Background: a toy lamp's head is driven by a steel shaft, hexagonal, 2 mm across flats. This gear turns the shaft, and it must give way when a child holds the head.

Heights are from the plate under the gear.
- Another plate lies 4.4 mm up.
- A fixed round spigot, 8.8 mm across and 1.1 mm high, rises from the lower plate on the shaft's axis.
- Driven by a 26-tooth gear, module 0.5, 20°, profile shift −0.3, at 12.5 mm centres. That gear enters the mesh endwise from below, unseen, during assembly.
- The shaft passes right through and must be able to slide lengthwise under a few newtons.
- The head needs 5 N mm at 20 rpm. Above roughly 30 N mm the drive should slip, then take up again by itself.
- 50,000 a year, dry.

Centres of 12.5 mm leave 24 teeth. Their lower ends run out to points over 0.8 mm, so they find the other gear's gaps as it comes in.

The clutch is moulded in. Two acetal jaws, 0.95 mm thick and 3 mm high, span the rim and grip two flats of the shaft with a gap of 1.93 mm. Each jaw is a beam about 8.3 mm long, with a stiffness of 192EI/L³ = 193 N/mm at E = 2,700 MPa. With the hexagon half way to its corner, each jaw is pushed out 0.15 mm and presses with 29 N on a 0.3 mm lever, so the two resist with about 17 N mm. Friction, at about 0.2 for steel on dry acetal, acts 1.12 mm from the axis and adds 2 × 29 × 0.2 × 1.12 = 13 N mm. The light grip at rest lets the shaft slide.

The clutch therefore slips at about 30 N mm. Jaws 1.1 mm thick, at 306 N/mm, would press with 46 N and slip only at about 48 N mm, friction included, which is 18 N mm too late.

A corner passing through strains the jaws by about 3.1%. That suits occasional slipping; endurance is to be tested.

Below the jaws a 9 mm bore turns on the spigot. The gear is 4.2 mm high, with 0.2 mm of end play.

CAD program (CadQuery, mm):

```python
"""Hexagon gear. Two springy jaws span its rim and grip two flats of the shaft, which is free to slide lengthwise between them."""

import math
import cadquery as cq

HEX_GRIP = 0.07


def polar(radius, angle):
    return (radius * math.cos(math.radians(angle)), radius * math.sin(math.radians(angle)))


POST_Z = 21.9
HEX_AF = 2
MODULE, PRESSURE_ANGLE, THINNING, SHIFT = 0.5, 20, 0.06, 0.3
Z_HEX = 24
END_PLAY = 0.1
HEX_POINT = 0.8
POINT_THINNING = 0.45
KEEPER_Z = 16.2
KEEPER_T = 1.3
CARRIAGE_Z = POST_Z
HEX_GEAR_Z = KEEPER_Z + KEEPER_T + END_PLAY
JAW_T = 0.95  # sets the slip torque, about 30 N mm with the friction on the shaft
JAW_H = 3
JAW_ROOM = 9
HEX_GEAR_H = CARRIAGE_Z - END_PLAY - HEX_GEAR_Z


def teeth(plane, count, shift=0.0, pointed=False):
    """Involute outline on the workplane, with a tooth on +x. pointed: what is left at a pointed end."""
    pitch, angle = MODULE * count / 2, math.radians(PRESSURE_ANGLE)
    base = pitch * math.cos(angle)
    tip = pitch + MODULE * (shift + (-0.2 if pointed else 1))
    root = pitch + MODULE * (shift - 1.25)
    thick = MODULE * (math.pi / 2 + 2 * shift * math.tan(angle)) - THINNING - POINT_THINNING * pointed
    middle = (base + tip) / 2

    def point(radius, tooth, side):
        roll = math.acos(min(base / radius, 1))
        half = thick / 2 / pitch + math.tan(angle) - angle - math.tan(roll) + roll
        return polar(radius, 360 * tooth / count + side * math.degrees(half))

    outline = plane.moveTo(*point(root, 0, -1))
    for k in range(count):
        outline = (
            outline.lineTo(*point(base, k, -1))
            .threePointArc(point(middle, k, -1), point(tip, k, -1))
            .lineTo(*point(tip, k, 1))
            .threePointArc(point(middle, k, 1), point(base, k, 1))
            .lineTo(*point(root, k, 1))
        )
        if k < count - 1:
            outline = outline.lineTo(*point(root, k + 1, -1))
    return outline.close()


def tooth_points(count, full, end, shift):
    """The teeth run out to points between two heights, so that they find their neighbour's gaps end on."""
    outline = teeth(cq.Workplane("XY").workplane(offset=full), count, shift)
    return teeth(outline.workplane(offset=end - full), count, shift, pointed=True).loft(ruled=True)


gap, low = HEX_AF - HEX_GRIP, HEX_GEAR_H - JAW_H

gear = teeth(cq.Workplane("XY").workplane(offset=HEX_POINT), Z_HEX, SHIFT).extrude(HEX_GEAR_H - HEX_POINT)
gear = gear.union(tooth_points(Z_HEX, HEX_POINT, 0, SHIFT))
gear = gear.cut(cq.Workplane("XY").circle(JAW_ROOM / 2).extrude(low))

# The shaft's slot between the jaws, and the room behind each jaw
r = JAW_ROOM / 2 - 0.1
inner, outer = gap / 2, gap / 2 + JAW_T
x_in, x_out = math.sqrt(r**2 - inner**2), math.sqrt(r**2 - outer**2)
windows = (
    cq.Workplane("XY")
    .workplane(offset=low)
    .moveTo(-x_in, -inner)
    .lineTo(x_in, -inner)
    .threePointArc((r, 0), (x_in, inner))
    .lineTo(-x_in, inner)
    .threePointArc((-r, 0), (-x_in, -inner))
    .close()
    .moveTo(-x_out, outer)
    .lineTo(x_out, outer)
    .threePointArc((0, r), (-x_out, outer))
    .close()
    .moveTo(x_out, -outer)
    .lineTo(-x_out, -outer)
    .threePointArc((0, -r), (x_out, -outer))
    .close()
    .extrude(JAW_H)
    .edges("|Z")
    .fillet(0.45)
)
gear = gear.cut(windows)

# Lead-in for the shaft
size = 0.5
gear = gear.cut(cq.Workplane(obj=cq.Solid.makeCone(gap / 2, gap / 2 + size, size, pnt=cq.Vector(0, 0, HEX_GEAR_H - size))))

result = gear
```
